A flush lock hangs in a 29 mm wide door cut-out, and this piece clamps it from inside the cabinet.

Datum: spindle axis on the lock's centre line, handle toward −y; depths from the door's outer face.
- Door sheet: 1 to 3 mm.
- The lock's trough is 28.5 mm wide. Its flange presses on the door's front along two lines, 18.4 to 20 mm either side of the centre line, from y −88.5 to 3. Press back straight opposite.
- Two M5 screws at y −22 and −62, tightened to 1.5 N m, enter posts that end 15.65 mm deep.
- The spindle boss reaches to y −14.6 and the cylinder pocket starts at y −70; both go deeper than the posts.
- A cam sweeps past 26.8 mm deep; the screw heads with washers stand 5 mm high.
- 100,000 a year.

One strip of S355, 2 mm thick, blanked, bent in a progressive die and zinc plated, makes a hat section. Its 29 mm channel passes the trough, and its flanges, 52 mm across, bear on the door opposite the lock's two pressure lines.

The web is kept between y −68.5 and −15.5, so that it clears boss and pocket. Beyond it, low side legs carry on and stiffen the flanges over the full 91.5 mm.

On a door the web stands off the posts by the sheet's thickness, so it works as a beam. At 1.5 N m each screw pulls about 1.5 / (0.2 x 0.005) = 1,500 N. Two beads across the web, 2 mm high, stiffen it between the screws. The torque limit must still be proved by test.

On a 3 mm door the screw heads end 25.65 mm deep, 1.2 mm short of the cam.

The part in CadQuery (millimetres):

```python
"""Bracket. A hat section; z = 0 is the face of its flanges that bears on the door."""

from math import hypot
import cadquery as cq

face_w = 40
cutout_w = 29
screw_y = (-22, -62)
post_z = (-17, -1)
door_z = -1.35
bracket_w, bracket_y = 52, (-88.5, 3)
bracket_t, bracket_r = 2, 2
channel_w, web_y, leg_z, web_hole = cutout_w, (-68.5, -15.5), -11.5, 5.5
bead_y, bead, bead_r, bead_h = (-34.5, -49.5), (16, 6), 2, 2  # beads across the web


def down(y, z):
    """A sketch plane that faces the back of the lock."""
    return cq.Plane(origin=(0, y, z), xDir=(-1, 0, 0), normal=(0, 0, -1))


def at(*corners):
    """Picks the long edges at these corners of the hat, on both sides."""
    return lambda e: any(hypot(abs(e.Center().x) - a, e.Center().z - b) < 0.01 for a, b in corners)


t, x, z = bracket_t, channel_w / 2, post_z[0] - door_z
half = [(x + t, z - t), (x + t, -t), (bracket_w / 2, -t), (bracket_w / 2, 0), (x, 0), (x, z)]
p = (
    cq.Workplane("XZ", origin=(0, bracket_y[1], 0))
    .polyline(half + [(-a, b) for a, b in reversed(half)])
    .close()
    .extrude(bracket_y[1] - bracket_y[0])
)
p = p.edges("|Y").filter(at((x, z), (x + t, -t))).fillet(bracket_r)
p = p.edges("|Y").filter(at((x, 0), (x + t, z - t))).fillet(bracket_r + t)

# the web clears spindle boss and cylinder pocket
clearance = cq.Workplane("XY").box(2 * bracket_w, face_w, face_w).edges("|X").fillet(2)
for y, side in zip(web_y, (-1, 1)):
    p = p.cut(clearance.translate((0, y + side * face_w / 2, leg_z - door_z - face_w / 2)))

# beads
outline = cq.Sketch().rect(*(size + 2 * bead_h for size in bead)).vertices().fillet(bead_r + bead_h)
for y in bead_y:
    p = p.union(cq.Workplane(down(y, z - t)).placeSketch(outline).extrude(bead_h, taper=45))
    p = p.cut(cq.Workplane(down(y, z)).placeSketch(outline).extrude(bead_h, taper=45))

p = p.copyWorkplane(cq.Workplane("XY")).pushPoints([(0, y) for y in screw_y]).hole(web_hole)

result = p
```
